The motor and propeller ring of a small drone swing 10° either way on an upright shaft, steered by a lever at its foot. Heights are from the lower face of the lower bearing: both bearings are 10 × 19 × 5 mm, at 0 to 5 and 86 to 91 mm, in a post with a 17 mm bore between them; the lever's clamp, bored 10 mm, sits from −11 to −2 mm and the motor's clamp, also 10 mm, from 93 to 105 mm, each with an M3 set screw at mid-height on the starboard side. Between each clamp and its bearing lies a 2 mm spacer ring, 10.1 mm inside and 12.6 mm outside. At launch the motor's mass pushes sideways with 42 N at 135 mm, and steering brings up to 2.1 N m. Sixty drones are built a year, and weight at the tail is costly.

The push bends the shaft most at the upper bearing: 42 N × 46.5 mm = 2.0 N m. A 10 mm journal with a 6 mm bore has a section modulus of 85 mm³, so the stress is 23 MPa. Steering adds 12 MPa in shear. Aluminium is ample and keeps the tail light.

I turn it from drawn 12 × 6 mm tube, which saves boring. The full 12 mm stays between the bearings, 81 mm long, and its shoulders locate both inner rings. The journals are 9.98 mm, a slip fit in bearings and clamps, with 0.3 mm chamfers to start them. The shaft reaches from −12 to 105 mm, through both clamps.

Clamps alone could creep round and lose the straight-ahead setting. A flat 4 mm long at −6.5 and at 99 mm gives each set screw a seat. Only 1.5 mm of wall remains under the flats, which is why I choose 7075-T6, harder than 6061.

The part in build123d (millimetres):

```python
"""Pivot shaft. z = 0 is on the propeller's axis, 135 mm above the lower face of the lower bearing; y points to starboard."""

from build123d import *

SLIP = 0.02
LEAD_IN = 0.3
UP = (Align.CENTER, Align.CENTER, Align.MIN)
BEARING = (10, 19, 5)  # 6800
POST_FOOT = -135
POST_TOP = -44
SHAFT_D = 12
SHAFT_BORE = 6
SHAFT_FOOT = -147
SHAFT_TOP = -30
SPACER = (12.6, 2)
JOURNAL = BEARING[0] - SLIP
FLAT_Y = 4.5
FLAT_WIDTH = 4
HEAD_HEIGHT = 12
TILLER_HUB = (20, 9)
TILLER_Z = POST_FOOT - SPACER[1] - TILLER_HUB[1]


def shaft_flats():
    """Heights of the tiller's and the head's screws."""
    return TILLER_Z + TILLER_HUB[1] / 2, SHAFT_TOP - HEAD_HEIGHT / 2


with BuildPart() as shaft:
    with Locations((0, 0, SHAFT_FOOT)):
        Cylinder(JOURNAL / 2, SHAFT_TOP - SHAFT_FOOT, align=UP)
    Cylinder(SHAFT_BORE / 2, -4 * SHAFT_FOOT, mode=Mode.SUBTRACT)
    chamfer(shaft.edges().filter_by(GeomType.CIRCLE), LEAD_IN)
    with Locations((0, 0, POST_FOOT + BEARING[2])):
        Cylinder(SHAFT_D / 2, POST_TOP - POST_FOOT - 2 * BEARING[2], align=UP)
    Cylinder(SHAFT_BORE / 2, -4 * SHAFT_FOOT, mode=Mode.SUBTRACT)
    with Locations(*((0, FLAT_Y, z) for z in shaft_flats())):
        Box(SHAFT_D, SHAFT_D, FLAT_WIDTH, align=(Align.CENTER, Align.MIN, Align.CENTER), mode=Mode.SUBTRACT)

result = shaft.part
```
